- Each robot needs two, so 20,000 a year.
- One carries the nose of a 0.94 kg indoor robot; the other catches it when it rocks back.
- Turns on a steel pin, 3 mm in diameter. At the nose the pin is fixed, with its axis 7.5 mm above the floor; at the back its axis rests at 8 mm, and the pin can slide up 3 mm against two springs.
- Sits in a well 17.8 mm wide that leaves 8.2 mm before and behind the pin's axis.
- Load: 2.3 N standing, up to the whole 9.2 N in a hard stop.
- Rolls at 0.15 m/s, and is dragged sideways whenever the robot turns on the spot.
- Hard floors, short carpet, dust; no lubrication after assembly.

Being dragged sideways decides the shape. A straight cylinder would scrub along its whole width and catch with its corners, so the tread is a barrel: 15 mm across at the crown, 11.2 mm at the ends, 17 mm wide. On a hard floor it touches near one point.

Acetal slides well on both floor and steel, so the roller is its own bearing. Even if only the middle 5 mm bears, the pressure on the pin is at most 9.2 / (3 × 5) = 0.6 MPa. The bore is 3.12 mm at the middle and opens to 3.32 mm at the ends. That taper lets both core pins draw, and leaves the middle to locate the roller.

It is moulded, parted at the crown. Ring-shaped recesses from both ends leave a 2 mm web between hub and tread, since a solid barrel would sink and turn out of round. The width leaves 0.4 mm each side in the well.

The part in FreeCAD (millimetres):

```python
"""Roller, stood on end: z runs along the pin, which lies level in the robot, and z = 0 is at the crown."""

import FreeCAD as App
import Part
from FreeCAD import Vector

ROLLER_D = 15
ROLLER_W = 17
ROLLER_PIN_D = 3

half, bore = ROLLER_W / 2, ROLLER_PIN_D / 2 + 0.06
bottom = Vector(ROLLER_D / 2 - 1.9, 0, -half)
top = Vector(ROLLER_D / 2 - 1.9, 0, half)
tread = Part.Arc(bottom, Vector(ROLLER_D / 2, 0, 0), top).toShape()
outline = Part.makePolygon([
    top,
    Vector(4.6, 0, half),
    Vector(4.4, 0, 1),
    Vector(3.1, 0, 1),
    Vector(2.9, 0, half),
    Vector(bore + 0.1, 0, half),
    Vector(bore, 0, 0),
    Vector(bore + 0.1, 0, -half),
    Vector(2.9, 0, -half),
    Vector(3.1, 0, -1),
    Vector(4.4, 0, -1),
    Vector(4.6, 0, -half),
    bottom,
])
profile = Part.Face(Part.Wire([tread] + outline.Edges))
roller = profile.revolve(Vector(0, 0, 0), Vector(0, 0, 1), 360)

result = roller
Part.show(result)
```
